- Covers the cut rear edge of a cabinet's side sheet, low on a warehouse truck, where feet and pallets knock against it.
- Datum: the cabinet's outer face, the front face of the steel cross beam behind it, and the floor.
- The sheet's edge ends 4 ahead of the beam. It runs from 30 to 387 above the floor.
- The beam runs 190 outward from the cabinet and from 30 up to 385. It has four M6 threads, 36 apart across and 152 in height, centred 37 outward and 280 up.
- The cabinet slides off forward for service and must not catch.
- Load: knocks only.
- One on each side, 240 a year.

An angle is enough: one leg screws to the beam, the other stands forward beside the cabinet. It is cut from 2.5 mm S235 by laser and bent once, so the same piece turned over serves the other side.

The forward leg is 32 deep and overlaps the sheet's edge by 28. It stands 3 mm off the cabinet, which can slide out past it. The guard is 350 high and centred 208 up, so it covers the edge from 33 to 383 above the floor and stays within the beam's height. At 200 high, centred on the beam's threads at 280, it would leave the lowest 150 mm bare, just where feet and pallets knock.

The holes are 302 apart in height, which leaves 24 mm beyond the screws at top and bottom. The beam's threads, 152 apart about 280, don't meet them. The beam's designer is asked to move all four to 302 apart in height about 208, which puts them 57 and 359 above the floor; across, they stay where they are.

The beam leg is 68 wide. With 6.6 mm holes 36 apart, the button heads keep about 5 mm clear of the bend.

CAD program (CadQuery, mm):

```python
"""Outrigger guard. The origin lies on the beam's front face, 37 outward from the cabinet and 208 above the floor; +x points outward, -y forward and +z up."""

import cadquery as cq

CLEAR = {3: 3.4, 4: 4.5, 5: 5.5, 6: 6.6, 8: 9, 10: 11, 12: 13.5, 16: 17.5}  # clearance holes, ISO 273 medium

GUARD_W = 68
GUARD_H = 350  # covers the sheet's edge from 33 to 383 above the floor
GUARD_D = 32
GUARD_T = 2.5
GUARD_R = 3  # inside bend radius

t = GUARD_T
left = -GUARD_W / 2

# The bent sheet
p = (
    cq.Workplane("XY")
    .polyline([
        (left, -GUARD_D),
        (left + t, -GUARD_D),
        (left + t, -t),
        (GUARD_W / 2, -t),
        (GUARD_W / 2, 0),
        (left, 0),
    ])
    .close()
    .extrude(GUARD_H / 2, both=True)
    .edges(cq.selectors.NearestToPointSelector((left + t, -t, 0)))
    .fillet(GUARD_R)
    .edges(cq.selectors.NearestToPointSelector((left, 0, 0)))
    .fillet(GUARD_R + t)
)

holes = (
    cq.Workplane("XZ")
    .rarray(36, 302, 2, 2)  # the beam's threads move to suit
    .circle(CLEAR[6] / 2)
    .extrude(t)
)

result = p.cut(holes)
```
